At each end of a toy's drive shaft a crank carries a front leg and pushes a rod to the hind leg. All distances run outward from the toy's middle, along the shaft. The 4 mm steel shaft ends at 15.6 mm; it has one flat, 1.5 mm from its axis and square to the throw, and a 6 mm long knurl, 4.15 mm over its crests, 1 mm short of its end. The housing supports the crank from 8.5 to 13.8 mm in a 7.85 mm bore. On the 3.5 mm throw sit the rod, from 17.3 to 18.8 mm, then the leg's link and the leg, which ends in a screw seat at 32.4 mm, for a 2.3 × 8 mm screw with a 6 mm flange. Both must turn freely, and their bores follow this part. A child pushes the foot sideways with 50 N, 40 mm below the crank pin, or pulls the leg off with 50 N; a stall gives 260 mN m. We need 400,000 a year.

The side push decides the pin: 50 × 40 = 2,000 N mm at its root. At 7 mm, and 7.2 mm at the root with draft, acetal sees 55 MPa, just under its yield. I add a 0.6 mm root fillet and step the pin down to 5.6 and 4.6 mm further out, where less moment is left.

Acetal runs well in the ABS housing, so hub, disc and pin are one moulding. The rod and the link are acetal too, and like on like wears faster and can squeak, so the pin gets a film of silicone grease. The 7.6 mm hub is the shaft's bearing. The 13 mm disc is 3 mm thick and set 1.3 mm toward the pin, so it covers the hub and leaves an edge for the fillet.

The blind bore is 0.1 mm under size with a matching flat. It bottoms on the shaft's end, which sets the position, and the knurl resists the pull. The pin ends at 32.6 mm, 0.2 mm past the leg's seat, so a screw tightened on it keeps the leg on without clamping it.

The model, in FreeCAD:

```python
"""Crank. The leg's screw is tightened on the end of the pin, and leaves the rod, link and leg free to turn under its flange."""

import math
import FreeCAD as App
import Part
from FreeCAD import Vector

DRAFT = math.tan(math.radians(0.6))  # draft of the hub, the pin and the screw's hole
PLAY = 0.2
SHAFT_PRESS = 0.1
THROW = 3.5
PIN_D, NECK_D, TIP_D, PIN_FILLET = 7, 5.6, 4.6, 0.6  # a crank pin steps down as its moment falls, and its tip takes the leg's screw
CRANK_Z = (14.1, 17.1)
CRANK_HUB_D, CRANK_HUB_Z, CRANK_DISC_D, CRANK_DISC_X, PIN_END = 7.6, 8.2, 13, 1.3, 25
POST_END = 31
LEG_WALL = 1.4
SHAFT_D = 4
SHAFT_FLAT = 1.5
SHAFT_HALF = 15.6
PILOT_D = 1.85
LEG_SEAT_Z = POST_END + LEG_WALL  # the floor of a leg's recess


def post(at, d, z0, z1, draft=DRAFT):
    """Round, d across at z0, and wider by the draft toward z1."""
    h = abs(z1 - z0)
    base, way = Vector(*at, z0), Vector(0, 0, z1 - z0)
    return Part.makeCone(d / 2, d / 2 + draft * h, h, base, way) if draft else Part.makeCylinder(d / 2, h, base, way)


def lead_in(at, d, z, way):
    """The chamfer at the mouth of a hole of d, which runs on from z along way."""
    return post(at, d - 0.1, z + 0.35 * way, z - 0.05 * way, 1)


def block(x0, x1, y0, y1, z0, z1):
    return Part.makeBox(x1 - x0, y1 - y0, z1 - z0, Vector(x0, y0, z0))


def flatted(z0, z1, less=0.0):
    """The crank shaft's section. Its flat faces +Y, square to the throw, so that two like cranks can only stand opposite."""
    return post((0, 0), SHAFT_D - less, z0, z1, 0).cut(block(-SHAFT_D, SHAFT_D, SHAFT_FLAT - less / 2, SHAFT_D, z0 - 1, z1 + 1))


def shaft_bore(mouth, floor):
    return [flatted(mouth - 1, floor, SHAFT_PRESS), lead_in((0, 0), SHAFT_D, mouth, 1)]


pin, end = (THROW, 0), LEG_SEAT_Z + PLAY
crank = Part.makeCylinder(CRANK_DISC_D / 2, CRANK_Z[1] - CRANK_Z[0], Vector(CRANK_DISC_X, 0, CRANK_Z[0]))
crank = crank.multiFuse([
    post((0, 0), CRANK_HUB_D, CRANK_HUB_Z, CRANK_Z[0]),
    post(pin, PIN_D, PIN_END, CRANK_Z[1]),
    post(pin, NECK_D, POST_END - 0.5, PIN_END),
    post(pin, TIP_D, end, POST_END - 0.5),
]).removeSplitter()
for z, r in ((CRANK_Z[1], PIN_FILLET), (PIN_END, 0.4)):
    level = [e for e in crank.Edges if abs(e.CenterOfMass.z - z) < 0.01]
    crank = crank.makeFillet(r, [min(level, key=lambda e: e.Length)])
crank = crank.makeChamfer(0.2, [max(crank.Edges, key=lambda e: e.CenterOfMass.z)])
for tool in shaft_bore(CRANK_HUB_Z, SHAFT_HALF):
    crank = crank.cut(tool)
for tool in (post(pin, PILOT_D - 0.3, SHAFT_HALF + 0.9, end + 1), lead_in(pin, PILOT_D + 0.1, end, -1)):
    crank = crank.cut(tool)

result = crank.removeSplitter()
Part.show(result)
```
